Upright plate in the welded carriage of a gantry. It carries part of the lift drive's shelf and steadies a guide plate of the mast. v is measured from the mast's axis, z from the top of the carriage's base plate.

- Below: base plate, z = 0. Above: the shelf's underside, z = 299.15 mm; the shelf reaches out only to v = 220 mm.
- Outside: a cheek plate with its inner face at v = 356 mm.
- Guide plate: 18.6 mm thick, its middle at v = 133.75 mm. Its edge meets this part's face and has M10 threads at z = 55.15, 160.15 and 265.15 mm. It is set to the mast's rails at assembly and needs 1 mm of shift each way.
- A cable bundle, 50 mm across, passes at v = 250, z = 125 mm.
- Load: 2.7 kN from the shelf, up or down.
- 48 a year, indoors.

This wall joins three plates and backs a fourth, so it is a plain rectangle, 246 mm wide and 299.15 mm high, welded along its bottom and outer edge, and along its top as far as the shelf reaches. On the guide plate's side the bottom and top welds leave v = 115 to 152 mm free, as a bead there would hold the guide plate off. Its inner edge lies at v = 110 mm, so the whole edge of the guide plate finds a face to bear on.

Three 13 mm holes take the M10 guide screws. They leave 1.5 mm all round, which lets the guide plate follow the mast's rails before it is clamped; washers bridge the gap. A 70 mm hole passes the cables with 10 mm to spare all round.

The load is small: it comes in between v = 110 and 220 mm, and even if the 105 mm strip inside the cable hole takes it all, that is 2,700 / (105 x 12.7) = 2.0 MPa. The 12.7 mm S235 plate is there for stiffness and to stay flat in welding. Laser cutting gives outline and holes in one step, and no thread or ground face is needed.

CAD program (FreeCAD, mm):

```python
"""Tower wall."""

import FreeCAD as App
import Part
from FreeCAD import Vector

T13 = 12.7
G13 = 12.25
G16 = 15.4
G19 = 18.6

GUIDE25_TOTAL = 36  # rail's seat to block's top
BEAM = (152.4, 203.2)
BEAM_Z0 = 2668
BEAM_TOP = BEAM_Z0 + BEAM[1]
Y_RAIL_Z = BEAM_TOP + G13
BASE_Z = Y_RAIL_Z + GUIDE25_TOTAL
BASE_TOP = BASE_Z + G16
CHEEK_V = 356
TOWER_TOP = 3234
WALL_V0 = 110
MAST = 152.4
Z_RAIL_V = MAST / 2 + G13
GUIDE_V = Z_RAIL_V + GUIDE25_TOTAL
GUIDE_SIDE_SCREWS = (2990, 3095, 3200)


def cylinders(d, points):
    return [Part.makeCylinder(d / 2, T13 + 2, Vector(x, y, -T13 / 2 - 1)) for x, y in points]


def lowered(points, z):
    return [(x, y - z) for x, y in points]


GUIDE_MID = GUIDE_V + G19 / 2
WALL_CABLE = (250, 3060)

wall = Part.makeBox(CHEEK_V - WALL_V0, TOWER_TOP - BASE_TOP, T13, Vector(WALL_V0, 0, -T13 / 2))
holes = cylinders(13, lowered([(GUIDE_MID, z) for z in GUIDE_SIDE_SCREWS], BASE_TOP))  # wide, to set the guide plates
holes += cylinders(70, lowered([WALL_CABLE], BASE_TOP))
wall = wall.cut(holes)

result = wall
Part.show(result)
```
